Two removable front panels of a freezer, each under 3 kg, are held at their sides by these parts, four to a cabinet and 12,000 a year. Taking the corner where the panel's inner side face meets the cabinet's front face as datum, each panel side has two 4.5 mm holes, 12 mm in front of the cabinet and 80 mm apart, for 4.2 mm tapping screws; the cabinet offers a flat strip of 0.76 mm steel, 22.5 mm wide inward from the corner. Staff take the lower panel off now and then to clean behind it, with a screwdriver, and floors are mopped below.

Each panel side stands square to the cabinet's face, so a plain angle joins them. Both legs are 22 mm: one just fits the free strip, and the other leaves 10 mm of sheet beyond the screw line.

The length is 100 mm, which puts 10 mm of metal past each of the two screws. The sheet is 1.21 mm low-carbon steel, thicker than the cabinet's skin because it has to hold the thread that a tapping screw cuts in its 3.2 mm pilot. Repeated removal will wear that thread in time; with so light a panel I accept this.

At 12,000 a year a progressive die pays: it pierces, notches, bends and cuts off in one pass. The bracket is spot-welded to the cabinet before painting, so the paint covers both and no loose fixing is needed behind the face.

The model, in FreeCAD:

```python
"""Panel bracket."""

import FreeCAD as App
import Part
from FreeCAD import Vector

STOUT = 1.21
PILOT = 3.2
BRACKET_L = 100
BRACKET_LEG = 22
BRACKET_PITCH = 80
BRACKET_Y = -12


def nearest_edge(shape, point):
    return min(shape.Edges, key=lambda e: e.CenterOfMass.distanceToPoint(point))


# L-shaped sheet profile, extruded along the bracket's length
points = [
    (0, -BRACKET_LEG),
    (0, 0),
    (-BRACKET_LEG, 0),
    (-BRACKET_LEG, -STOUT),
    (-STOUT, -STOUT),
    (-STOUT, -BRACKET_LEG),
]
profile = Part.makePolygon([Vector(x, y, -BRACKET_L / 2) for x, y in points + points[:1]])
bracket = Part.Face(profile).extrude(Vector(0, 0, BRACKET_L))

# Bend with an inside radius of STOUT
bracket = bracket.makeFillet(2 * STOUT, [nearest_edge(bracket, Vector(0, 0, 0))])
bracket = bracket.makeFillet(STOUT, [nearest_edge(bracket, Vector(-STOUT, -STOUT, 0))])

# Pilot holes
for k in (-1, 1):
    bracket = bracket.cut(Part.makeCylinder(
        PILOT / 2, 2 * STOUT,
        Vector(0, BRACKET_Y, k * BRACKET_PITCH / 2), Vector(-1, 0, 0)))

result = bracket
Part.show(result)
```
